Wanted: the live contact of a clamp that joins two insulated cables without stripping. Four work in parallel, two in each jaw, and identical ones face each other tip to tip. That makes 2,000,000 a year.

Datum: jaw face and bolt axis, heights towards the cables.

- Main cable at y = +19, core 5 to 12 mm; service wire at y = −15, core 2.2 to 7.5 mm. Both are aluminium or copper.
- Pierce a 0.8 mm rubber skin and 1.8 mm of insulation, then bite the strands. Opposite rows must never mesh or cut the smallest core through.
- Current: 150 A shared by four, and 3 kA for one second, starting at 90 °C.
- Force: 8.8 kN on each pair, carried into a slot in a plastic jaw that melts at 220 °C.
- The blade must stay in its slot while the jaws are handled.
- Room: y = −24 to 27, and 12 mm below the face.

Piercing needs hard points and the current needs section, so I use spring-hard C260 brass, 1.9 mm thick. It is blanked to one flat outline, tumbled, and tinned for aluminium and copper.

Each end has four teeth, at least 3.1 mm above their gullets. Less the skin, 2.3 mm remains for 1.8 mm of insulation. The main tips follow the cable's curve.

Flat anvils beside the service teeth reach 3.4 mm, against 3.0 to 3.1 mm for the tips. Opposite anvils therefore stop the jaws with at least 0.6 mm between level tips.

The narrowest section that carries all the current is 8.8 × 1.9 = 16.7 mm². Four give 2.2 A/mm², and the fault second heats them by about 40 K.

The back is 40.4 mm long, which puts about 58 MPa on the plastic. Barbs of 0.3 mm at its ends hold the blade in the slot.

The model, in OpenSCAD:

```openscad
// Blade. y and z count from the bolt axis and the jaw face; x = 0 is the middle of its thickness, which stands 10.6 mm to one side of the bolt axis.

$fn = 96;

MAIN_Y = 19;
SERVICE_Y = -15;
BLADE_T = 1.9;
BLADE_DEPTH = 11;
TEETH = [[SERVICE_Y, 1.9, 3.2, [3.1, 3, 3, 3.1]], [MAIN_Y, 2.8, 3.8, [1.6, 0.4, 0.4, 1.3]]];  // place, pitch, height, tips
TIP_LAND = 0.3;
ROOT_LAND = 0.6;
ROOT_R = 0.3;
ANVIL = [[4.4, 3.4], [6.3, 3.3]];  // at each side of the service teeth; opposite anvils butt before the tips can meet
WAIST_Z = 2.2;
WAIST_ENDS = [-8.2, 12];  // the waist carries the jaw's bending, and its rear end is the depth stop of the main teeth
TANG = [-18.4, 22];  // the part that is pressed into the slot
BARB = [[0, -10.5], [0.3, -9.7], [0, -9.5]];  // at each end of the tang
BLADE_ENDS = [SERVICE_Y - ANVIL[1][0], MAIN_Y + 2 * TEETH[1][1] - ROOT_LAND / 2];
WELL_DEPTHS = [6.6, 9.2];

// A group of teeth as [y, z, radius]; the gullets follow the tips.
function teeth_corners(y, pitch, height, tips) =
    let (
        last = len(tips) - 1,
        roots = [for (k = [0 : last + 1]) (tips[max(k - 1, 0)] + tips[min(k, last)]) / 2 - height],
        foot = (pitch - ROOT_LAND) / 2
    )
    [for (k = [0 : last])
        let (at = y + (k - last / 2) * pitch)
        each [
            [at - foot, roots[k], ROOT_R],
            [at - TIP_LAND / 2, tips[k], 0],
            [at + TIP_LAND / 2, tips[k], 0],
            [at + foot, roots[k + 1], ROOT_R]
        ]];

function barb(y, way) =
    [for (k = way < 0 ? [0, 1, 2] : [2, 1, 0]) [y + way * BARB[k][0], BARB[k][1], 0]];

function anvil(way) =
    [for (k = way < 0 ? [1, 0] : [0, 1]) [SERVICE_Y + way * ANVIL[k][0], ANVIL[k][1], 0]];

// The flat of a gullet beside an outer tooth.
function gullet(corner, way) = [corner[0] + way * ROOT_LAND, corner[1], corner[2]];

// The blade's outline as [y, z, radius]: barbed back, anvil, service teeth, anvil, waist, main teeth.
function blade_corners() =
    let (
        service = teeth_corners(TEETH[0][0], TEETH[0][1], TEETH[0][2], TEETH[0][3]),
        main = teeth_corners(TEETH[1][0], TEETH[1][1], TEETH[1][2], TEETH[1][3])
    )
    [
        [BLADE_ENDS[1], -WELL_DEPTHS[0], ROOT_R],
        [TANG[1], -WELL_DEPTHS[1], ROOT_R],
        each barb(TANG[1], 1),
        [TANG[1], -BLADE_DEPTH, ROOT_R],
        [TANG[0], -BLADE_DEPTH, ROOT_R],
        each barb(TANG[0], -1),
        [TANG[0], -WELL_DEPTHS[1], ROOT_R],
        [BLADE_ENDS[0], -WELL_DEPTHS[0], ROOT_R],
        each anvil(-1),
        gullet(service[0], -1),
        each service,
        gullet(service[len(service) - 1], 1),
        each anvil(1),
        for (y = WAIST_ENDS) [y, WAIST_Z, ROOT_R],
        gullet(main[0], -1),
        each main
    ];

function unit(v) = v / norm(v);

// The arc of radius r that rounds corner c between its neighbours a and b.
function fillet(a, c, b, r) =
    let (
        u = unit(a - c),
        v = unit(b - c),
        half = acos(u * v) / 2,
        centre = c + unit(u + v) * r / sin(half),
        from = c + u * r / tan(half) - centre,
        to = c + v * r / tan(half) - centre,
        start = atan2(from[1], from[0]),
        turn = atan2(from[0] * to[1] - from[1] * to[0], from * to),
        steps = ceil(abs(turn) * $fn / 360)
    )
    [for (i = [0 : steps])
        let (angle = start + turn * i / steps)
        centre + r * [cos(angle), sin(angle)]];

module outline(corners) {
    n = len(corners);
    points = [for (c = corners) [c[0], c[1]]];
    polygon([for (i = [0 : n - 1])
        each corners[i][2] > 0
            ? fillet(points[(i + n - 1) % n], points[i], points[(i + 1) % n], corners[i][2])
            : [points[i]]]);
}

module blade() {
    rotate([90, 0, 90])
        linear_extrude(height = BLADE_T, center = true)
            outline(blade_corners());
}

blade();
```
